Each of a carousel's four arms carries a work table on an upright spindle, and this housing holds the spindle's bearings. It stands on the arm's flat top, the datum. The table's underside turns at 158 mm, with a felt ring about 6 mm thick, 54 mm inside and 80 mm outside, between it and the housing.

The spindle runs in two ball bearings of 25 × 52 × 15 mm. Four M8 screws at (±22, ±43) mm from its axis pass through slots in the arm, since the housing is shifted along the arm to tension a chain. At either end of that travel, the slots reach 61.9 mm from the axis, and no paint should fall into them. Someone leaning on the table brings a moment of 168 N m. Keep it light, as it rides far out; 200 a year.

The space between arm and table is used in full: 152 mm of housing, with the felt ring on top. Bearings flush with both ends stand 137 mm apart between centres, so 168 N m becomes only 1.2 kN on each.

It is turned from 6061-T6, which is light and, once anodised, stands the paint. The tube is 80 mm outside, the same as the felt ring that it carries, and leaves 14 mm of wall round the bearings.

Both seats are 0.01 mm under size for a light press. Between them the bore narrows to 45 mm, which gives each outer ring a shoulder 3.5 mm high.

The foot is 124 mm across, so seen from above it just covers the slots wherever the housing stands. It is 12 mm thick for the M8 screws. At ±22 mm, the narrow way, leaning pulls about 1.9 kN on each of two screws.

The part in FreeCAD (millimetres):

```python
"""Spindle housing."""

import FreeCAD as App
import Part
from FreeCAD import Vector

CLEAR = {3: 3.4, 4: 4.5, 5: 5.5, 6: 6.6, 8: 9, 10: 11, 12: 13.5, 16: 18}
SEAT_GRIP = 0.01
HOUSING_D, HOUSING_HEIGHT, HOUSING_RIM, HOUSING_FOOT, HOUSING_BORE = 80, 152, 124, 12, 45
HOUSING_BOLTS = [(x, y) for x in (-22, 22) for y in (-43, 43)]

edge = 0.5
rim, body, bore = HOUSING_RIM / 2, HOUSING_D / 2, HOUSING_BORE / 2
seat = (52 - SEAT_GRIP) / 2

# Outside and inside of a turned shape as (radius, z), with a chamfer on each edge that stands out.
outer = [
    (rim - edge, 0), (rim, edge),
    (rim, HOUSING_FOOT - edge), (rim - edge, HOUSING_FOOT),
    (body, HOUSING_FOOT),
    (body, HOUSING_HEIGHT - edge), (body - edge, HOUSING_HEIGHT),
]
inner = [
    (seat + edge, 0), (seat, edge),
    (seat, 15),
    (bore + edge, 15), (bore, 15 + edge),
    (bore, HOUSING_HEIGHT - 15 - edge), (bore + edge, HOUSING_HEIGHT - 15),
    (seat, HOUSING_HEIGHT - 15),
    (seat, HOUSING_HEIGHT - edge), (seat + edge, HOUSING_HEIGHT),
]

points = [Vector(r, 0, z) for r, z in outer + inner[::-1]]
profile = Part.Face(Part.makePolygon(points + points[:1]))
housing = profile.revolve(Vector(0, 0, 0), Vector(0, 0, 1), 360)

holes = [Part.makeCylinder(CLEAR[8] / 2, HOUSING_FOOT + 2, Vector(x, y, -1)) for x, y in HOUSING_BOLTS]
housing = housing.cut(holes)

result = housing
Part.show(result)
```
